A bright cylindrical fuel tank with a step hangs on each side of a 1:50 truck model. Both sides use the same piece, turned half round: 20,000 a year.

Datum: the truck's centreline and the floor, at the tank's mid-length, in mm.
- Frame rail: from 6.7 to 8.5 out, with 2.15 mm holes through it at height 19.5, 7.4 either side of mid-length.
- Under each hole a frame leg, 2.8 wide, reaches down to height 12.5. Its outer face is 8.4 out.
- Room: 16 either way along the truck, a walkway at height 23, and 26 out from the centreline.
- A 3 N knock, or the swinging trailer, may push on it.

Plated ABS gives the bright finish straight from a polished mould. The tank is 12.6 mm across and 30.4 mm long, with its axis 17.8 mm out and 16.2 mm up, which keeps it just under the walkway.

The mould parts through the axis. The frame side is open and cored out, so the hollow faces the rail, out of sight. The walls run from 1.1 mm at the rim and 1.2 mm on the outer face to 1.9 mm at the top and bottom and 2.2 mm at the ends.

Two posts run from inside the tank to the rail and end in 2 mm pegs that pass into it and are glued. The tank hangs well outboard of these pegs, so its weight tries to swing its lower edge inward. Ribs below the posts lean on the frame legs and stop that.

Straps, filler cap and a step reaching 25.4 mm out are moulded on. They all draw sideways, so they need no slides.

The part in CadQuery (millimetres):

```python
"""Fuel tank."""

import cadquery as cq

DRAFT = 1
WALL = 1.2
RAIL_Y = (6.7, 8.5)
MOUNT_Z, MOUNT_PEG, MOUNT_FOOT = 19.5, 2, 12.5  # tanks and steps hang on pegs in the rails and lean on legs below
TANK_PEGS = (-7.4, 7.4)
TANK_D = 12.6
TANK_Y = 17.8
TANK_Z = 16.2
TANK_LENGTH = 30.4


def rail_posts(xs, outer):
    """Posts from the inside of a fitting to the rail, with pegs through it, and ribs that lean on the chassis' legs"""
    spots = [(x, 0) for x in xs]
    posts = (
        cq.Workplane("XZ", origin=(0, outer, MOUNT_Z))
        .pushPoints(spots)
        .rect(2.6, 3)
        .extrude(outer - RAIL_Y[1], taper=0.6)
    )
    pegs = (
        cq.Workplane("XZ", origin=(0, RAIL_Y[1], MOUNT_Z))
        .pushPoints(spots)
        .circle(MOUNT_PEG / 2)
        .extrude(RAIL_Y[1] - RAIL_Y[0] - 0.1)
    )
    ribs = (
        cq.Workplane("XZ", origin=(0, outer, (MOUNT_FOOT + MOUNT_Z) / 2))
        .pushPoints(spots)
        .rect(1.4, MOUNT_Z - MOUNT_FOOT)
        .extrude(outer - RAIL_Y[1] + 0.1, taper=0.6)
    )
    return posts.union(pegs).union(ribs)


length = TANK_LENGTH
straps = TANK_PEGS
cap_x = -11.3

r, end = TANK_D / 2, length / 2
centre = (0, TANK_Y, TANK_Z)

# cored from the frame side
hollow = (
    cq.Workplane("YZ", origin=centre)
    .circle(r - WALL)
    .extrude(end, both=True)
    .union(cq.Workplane("XZ", origin=centre).rect(2 * end, 2 * r).extrude(TANK_Y))
    .intersect(
        cq.Workplane("ZX", origin=(0, TANK_Y - r - 1, TANK_Z))
        .rect(2 * (r - 1.8), 2 * (end - 2.1))
        .extrude(2 * r + 1, taper=DRAFT)
    )
)

inside = (
    cq.Workplane("YZ")
    .polyline([
        (0, TANK_Z - 7),
        (TANK_Y + 2, TANK_Z - 7),
        (TANK_Y + r - WALL / 2, TANK_Z - 1.45),
        (TANK_Y + r - WALL / 2, TANK_Z + 1.45),
        (TANK_Y + 2, TANK_Z + 7),
        (0, TANK_Z + 7),
    ])
    .close()
    .extrude(end, both=True)
)
posts = rail_posts(straps, TANK_Y + r).intersect(inside)

part = (
    cq.Workplane("XY", origin=centre)
    .polyline([
        (-end, 0),
        (0.1 - end, r - 2),
        (0.4 - end, r - 0.6),
        (1.1 - end, r),
        (end - 1.1, r),
        (end - 0.4, r - 0.6),
        (end - 0.1, r - 2),
        (end, 0),
    ])
    .close()
    .revolve(360, (0, 0, 0), (1, 0, 0))
)
for x in straps:
    part = part.union(
        cq.Workplane("YZ", origin=(x, TANK_Y, TANK_Z)).circle((TANK_D + 0.5) / 2).extrude(0.7, both=True)
    )

cap = cq.Workplane("ZX", origin=(cap_x, TANK_Y, TANK_Z + 3.4)).circle(1.3).extrude(r)
# rim of the opening
rim = cq.Workplane("XZ", origin=centre).rect(2 * (end - 1), 2 * (r - 0.75)).extrude(4.6, taper=0.6)
step = cq.Workplane("ZX", origin=(0, TANK_Y, 11.3)).rect(1.4, 25).extrude(25.4 - TANK_Y, taper=DRAFT)

result = part.union(cap).union(rim).union(step).cut(hollow).union(posts)
```
